Job: one of two parallel cranks that set the tilt of a quadcopter's camera. A bolt clamps its hub in a bracket; a link to the camera is clamped between the cranks at the far end.

Datum: the bolt axis, on the crank's inner face.

- M5 bolt; the hub enters a gap 3.1 ± 0.02 mm wide, whose floor is 7.6 mm below the axis. The bracket's fingers have a 7.5 mm radius.
- Link joint 22 mm from the bolt. An M3 x 8 cap screw (head 5.5 x 3 mm) enters from outside, then passes a 3 mm link into a 3 mm threaded crank. Its head must not catch cables.
- Lower stop, against the gap floor: link joint 20.1 mm ahead of the bolt and 8.8 above.
- Upper stop: crank upright, against a camera lug of 4 mm radius, centred 12.4 mm ahead and 3.5 above.
- Link force up to 90 N; torque up to 1.1 N m.
- 200 a year.

The outline is two eyes with hollow flanks, milled in 7075-T6. It is 3 mm thick where it enters the 3.1 mm gap, and the edges of the inner face are chamfered 0.3 mm so that it finds its way in. The thickness is held to ±0.02 mm and its faces are masked from anodising, which leaves 0.06 to 0.14 mm of play for the bolt to close.

The hub's 7.2 mm radius clears the gap floor by 0.4 mm. A rounded heel stands out to 8.8 mm from the bolt axis. It meets the floor at the lower stop and the camera's lug at the upper one, so one feature makes both stops.

Three millimetres cannot hide a screw head. The far eye therefore has a boss, 5.5 mm high in all, with a 5.8 mm counterbore. The head sits 0.7 mm below its rim, on a seat of 1.8 mm: 1.8 + 3 + 3 = 7.8 mm, which uses the whole thread of the other crank.

Strength is no issue. If this crank takes the whole torque, it bends with 1,100 x 11 / 22 = 550 N mm halfway along; on 33 mm³ that is 17 MPa.

CAD program (build123d, mm):

```python
"""Right crank."""

import math
from build123d import *

ARM_T, PLATE_T, BAY_H = 8, 2.5, 20
ARM_SCREW_L = 16
ARM_Z = ARM_SCREW_L - PLATE_T - ARM_T  # underside of the quadcopter's arms, above the ground
ARM_TOP = ARM_Z + ARM_T
BAY_Z = ARM_TOP + PLATE_T
DECK_Z = BAY_Z + BAY_H
DECK_TOP = DECK_Z + PLATE_T
M3_HOLE = 3.2
M5_HOLE = 5.2
EYE_RADIUS = 4.5
LOW_EYE = (-120.5, BAY_Z + EYE_RADIUS)
CLAMP_AT = (-91.3, DECK_TOP + 11.5)
GAP_FLOOR = 3.9
LINK_T = 3
LINK_L = 22
CRANK_L, CRANK_HUB, CRANK_EYE, CRANK_FLANK = 22, 7.2, 4.2, 30
HEEL_R, HEEL_RADIUS, HEEL_BLEND = 6.8, 2, 4.5  # a heel on each crank meets the floor of its gap while the knee is still bent 33 degrees
KNEE_BOSS_H, KNEE_SEAT, KNEE_BORE = 5.5, 1.8, 5.8
TILT_DOWN = -20
LUG_Z = 37
LEAD_IN = 0.3
TOP = (Align.CENTER, Align.CENTER, Align.MAX)


def polar(r, angle, across=0):
    """The point r along a ray, and across to its left."""
    v = Vector(r, across).rotate(Axis.Z, angle)
    return v.X, v.Y


def meeting(a, ra, b, rb):
    """The point ra from a and rb from b, to the left of the line from a to b."""
    a, b = Vector(a), Vector(b)
    d, way = (b - a).length, (b - a).normalized()
    along = (ra**2 - rb**2 + d**2) / (2 * d)
    return a + way * along + Vector(-way.Y, way.X) * math.sqrt(ra**2 - along**2)


def toward(a, b, r):
    return Vector(a) + (Vector(b) - Vector(a)).normalized() * r


def rounded(corners):
    """A face through corners (x, y, radius)."""
    with BuildSketch(mode=Mode.PRIVATE) as face:
        with BuildLine():
            Polyline(*[c[:2] for c in corners], close=True)
        make_face()
        for x, y, radius in corners:
            if radius:
                fillet(face.vertices().sort_by_distance((x, y, 0))[0], radius)
    return face.sketch


def bone(r0, r1, length, flank):
    """Two eyes joined by hollow flanks."""
    hollow = meeting((0, 0), r0 + flank, (length, 0), r1 + flank)
    a, b = toward((0, 0), hollow, r0), toward((length, 0), hollow, r1)
    with BuildSketch(mode=Mode.PRIVATE) as face:
        with BuildLine():
            RadiusArc((-r0, 0), a, r0)
            RadiusArc(a, b, -flank)
            RadiusArc(b, (length + r1, 0), r1)
            mirror(about=Plane.XZ)
        make_face()
    return face.sketch


def linkage(tilt):
    """The places of the lug and the knee at that tilt."""
    lug = Vector(LOW_EYE) + Vector(polar(LUG_Z, 90 - tilt))
    return tuple(lug)[:2], tuple(meeting(lug, LINK_L, CLAMP_AT, CRANK_L))[:2]


def crank_profile():
    """A bone whose heel stands on the floor of the gap at the lowest tilt."""
    x, z, _ = Vector(linkage(TILT_DOWN)[1]) - Vector(CLAMP_AT)
    lean = math.acos((CLAMP_AT[1] - DECK_TOP - GAP_FLOOR - HEEL_RADIUS) / HEEL_R)
    angle, spread = math.degrees(math.atan2(z, x) + lean) + 90, math.degrees(math.acos((CRANK_HUB - HEEL_RADIUS) / HEEL_R))
    apex = polar(CRANK_HUB / math.cos(math.radians(spread)), angle)
    with BuildSketch(mode=Mode.PRIVATE) as profile:
        add(bone(CRANK_HUB, CRANK_EYE, CRANK_L, CRANK_FLANK))
        add(rounded([(0, 0, 0), (*polar(CRANK_HUB, angle - spread), 0), (*apex, HEEL_RADIUS), (*polar(CRANK_HUB, angle + spread), 0)]))
        fillet(profile.vertices().filter_by(lambda v: v.Y < 0).sort_by_distance(polar(CRANK_HUB, angle + spread))[0], HEEL_BLEND)
    return profile.sketch


with BuildPart() as crank:
    extrude(crank_profile(), LINK_T, dir=(0, 0, 1))
    chamfer(crank.faces().sort_by(Axis.Z)[0].edges(), LEAD_IN)
    Hole(M5_HOLE / 2)
    with Locations((CRANK_L, 0, KNEE_BOSS_H)):
        Cylinder(CRANK_EYE, KNEE_BOSS_H - LINK_T, align=TOP)
        CounterBoreHole(M3_HOLE / 2, KNEE_BORE / 2, KNEE_BOSS_H - KNEE_SEAT)

result = crank.part
```
